Our tap switch changes all three phases with one slide, under the cover of an oil-filled transformer. This part carries its fixed contacts and keeps them insulated at 10 kV from each other and from the earthed brackets.

Lengthways sizes are from the part's middle, heights from the line of studs.
- 18 M10 studs stand in groups of six at 22 mm pitch, centred at −460, 0 and 460 mm. Their 16 mm heads seat on the front. Full thread runs from 9 to 23 mm behind the head, for a 2.2 mm lock washer and an 8.4 mm nut.
- Four slide guides, 24 mm wide and 68 mm high, sit on the front at ±108 and ±352 mm, with steel brackets behind. M8 bolts pass through at 24 mm above and below the line.
- The cover is 73 mm above the line.

In each phase a sprung bridge presses two neighbouring studs with 40 N in all. Oil reaches 100 °C. 500 a year.

Eighteen live studs must stand in one line, insulated, at a pitch that a single slide can follow. A flat bar of phenolic laminate, 1070 × 68 × 12 mm, insulates and stays firm in hot oil. It is sawn from strip, and all 26 holes are routed in one set-up: if one group were out of pitch, its bridge would sit off its studs while the other two were right.

The stud holes are 10.2 mm, so an M10 stud can shift only 0.1 mm from its place. The bolt holes are 9 mm.

At 12 mm thick, the stud's nut ends 12 + 2.2 + 8.4 = 22.6 mm behind the head, still on full thread. The 68 mm height backs the guides fully. The ends run 20 mm past the last studs, which leaves laminate all round their nuts.

At the last setting a bridge presses 152 mm outside the outer bolts. Across their two holes that gives 40 × 152 / (50 × 12² / 6) = 5 MPa.

CAD program (CadQuery, mm):

```python
"""Contact bar."""

import cadquery as cq

CLEAR = {4: 4.5, 5: 5.5, 8: 9, 10: 11, 12: 13.5, 16: 17.5}
LIMB_PITCH = 460
TAP_PITCH = 22
TAP_STUDS = 6
TAP_HOLE = 10.2
CONTACT_BAR_L = 1070
CONTACT_BAR_H = 68
CONTACT_BAR_T = 12
GUIDE_YS = (-352, -108, 108, 352)
GUIDE_BOLT_PITCH = 48
PHASE_YS = (-LIMB_PITCH, 0, LIMB_PITCH)
TAP_YS = [y + (k - (TAP_STUDS - 1) / 2) * TAP_PITCH for y in PHASE_YS for k in range(TAP_STUDS)]

result = (
    cq.Workplane("XY")
    .rect(CONTACT_BAR_L, CONTACT_BAR_H)
    .extrude(CONTACT_BAR_T)
    .faces(">Z")
    .workplane(origin=(0, 0, CONTACT_BAR_T))
    .pushPoints([(y, 0) for y in TAP_YS])
    .hole(TAP_HOLE)
    .faces(">Z")
    .workplane(origin=(0, 0, CONTACT_BAR_T))
    .pushPoints([(y, s * GUIDE_BOLT_PITCH / 2) for y in GUIDE_YS for s in (-1, 1)])
    .hole(CLEAR[8])
)
```
